Please design the long outer beam of a rail trolley's frame; we need six a year, two per trolley, alike left and right. It lies on two cross beams, 80 mm wide, with centres 1,000 mm apart. Measure from the front one's centre, rearward positive. Each cross beam offers two M8 threads, 20 mm either side of its centre. The deck's underside lies 40 mm above the cross beams; over the rear one's threads it has 20 mm holes, which clear screw heads.

Everything else is held by M8 screws on the middle of a face:
- top: a mast foot from -170 to -74 (24 mm further back on the right), and the deck at 305, 715 and 787;
- outer side: odometer at 815 and 915, brake at 1,078, 1,107 and 1,137, with the brake's bracket ending at 1,156;
- underside: lifting bearers at 270 and 884, each pushing up with 375 N.

The crew must be able to shift these fittings. It works in wet tunnels.

Fittings sit on three faces, at positions that differ left and right and must stay adjustable. A 40 x 40 T-slot profile in aluminium 6063-T6 gives every face a slot for M8 nuts, so none of them needs its own hole. It also fills the 40 mm between cross beams and deck.

The only holes are four of 9 mm, straight down through the middle at -20, 20, 980 and 1,020. Screws pass through them into the cross beams.

The beam is sawn to 1,350 mm, from -180 to 1,170. That carries it 10 mm past the mast foot and 14 mm past the brake bracket.

Lifting bends it most at the front bearer: 317 N x 0.27 m = 86 N m. At 100 MPa this asks for 0.9 cm³ of section modulus, which a profile of this size exceeds well. Sawing and drilling is all the work, and one part serves both sides.

The part in build123d (millimetres):

```python
"""Side beam. y runs rearward, with the front cross beam's centre at y = -700; z runs up from the beam's middle."""

import math
from functools import cache
from build123d import *

CLEAR = {3: 3.4, 4: 4.5, 5: 5.5, 6: 6.6, 8: 9}  # clearance holes of metric screws, by size
SIDES = (-1, 1)
BEAM, SLOT, LIP, SLOT_DEEP, CORE = 40, 8.2, 4.5, 12.2, 6.8
FRONT_AXLE, REAR_AXLE = -700, 300
SIDE_Y = (-880, 470)
CROSSINGS = [axle + side * BEAM / 2 for axle in (FRONT_AXLE, REAR_AXLE) for side in SIDES]


def polar(radius, angle):
    return radius * math.cos(math.radians(angle)), radius * math.sin(math.radians(angle))


def turned_by(point, angle):
    c, s = polar(1, angle)
    return point[0] * c - point[1] * s, point[0] * s + point[1] * c


CUT = Mode.SUBTRACT
STANDING = (Align.CENTER, Align.CENTER, Align.MIN)


def rod(d, a, b, mode=Mode.ADD):
    """A cylinder from a to b."""
    way = Vector(b) - Vector(a)
    with Locations(Plane(a, z_dir=way)):
        Cylinder(d / 2, way.length, align=STANDING, mode=mode)


def hole(d, a, b):
    rod(d, a, b, CUT)


def outline(corners):
    """A polygon; a third number rounds that corner."""
    with BuildSketch() as sketch:
        with BuildLine():
            Polyline(*[c[:2] for c in corners], close=True)
        make_face()
        for c in corners:
            if len(c) > 2:
                fillet(sketch.vertices().sort_by_distance((c[0], c[1], 0))[0], c[2])
    return sketch.sketch


def prism(sketch, span, plane=Plane.XY, mode=Mode.ADD):
    """Extrudes a sketch on a plane, between two heights over it."""
    extrude(plane.offset(min(span)) * sketch, amount=abs(span[1] - span[0]), dir=plane.z_dir, mode=mode)


def beam_section(cells):
    """Outline and voids of a light T-slot profile, so many cells wide and one high."""
    edge = BEAM / 2
    half = [(SLOT / 2, edge), (SLOT / 2, edge - LIP), (7, edge - LIP), (7, edge - 1.8), (11.5, edge - 1.8), (11.5, edge - 6.4), (5.5, edge - SLOT_DEEP)]
    slot = half + [(-x, y) for x, y in half[::-1]]
    centres = [(k - (cells - 1) / 2) * BEAM for k in range(cells)]
    rim, voids = [], []
    for turn, xs in ((0, centres[::-1]), (90, centres[:1]), (180, centres), (270, centres[-1:])):
        rim += [(x + turned_by(p, turn)[0], turned_by(p, turn)[1]) for x in xs for p in slot]
        rim += [(xs[-1] + turned_by(p, turn)[0], turned_by(p, turn)[1]) for p in ((1.5 - edge, edge), (-edge, edge - 1.5))]
        voids.append([(xs[-1] + turned_by(p, turn)[0], turned_by(p, turn)[1]) for p in ((-13.3, 13.3), (-13.3, 18.2), (-17.4, 18.2), (-18.2, 17.4), (-18.2, 13.3))])
    voids += [[(x + polar(CORE / 2, a)[0], polar(CORE / 2, a)[1]) for a in range(0, 360, 15)] for x in centres]
    if cells == 2:
        quarter = [(13, 5.5), (6.7, 12.6), (6.7, 18.2)]
        voids.append(quarter + [(-x, y) for x, y in quarter[::-1]] + [(-x, -y) for x, y in quarter] + [(x, -y) for x, y in quarter[::-1]])
    return [(round(x, 3), round(y, 3)) for x, y in rim], [[(round(x, 3), round(y, 3)) for x, y in v] for v in voids]


def beam_sketch(cells):
    rim, voids = beam_section(cells)
    with BuildSketch() as sketch:
        add(outline(rim))
        for void in voids[:4] + voids[4 + cells:]:
            add(outline(void), mode=CUT)
        with GridLocations(BEAM, 0, cells, 1):
            Circle(CORE / 2, mode=CUT)
    return sketch.sketch


@cache
def make_side_beam():
    with BuildPart() as part:
        prism(beam_sketch(1), SIDE_Y, Plane.ZX)
        for y in CROSSINGS:
            hole(CLEAR[8], (0, y, -BEAM), (0, y, BEAM))
    return part.part


result = make_side_beam()
```
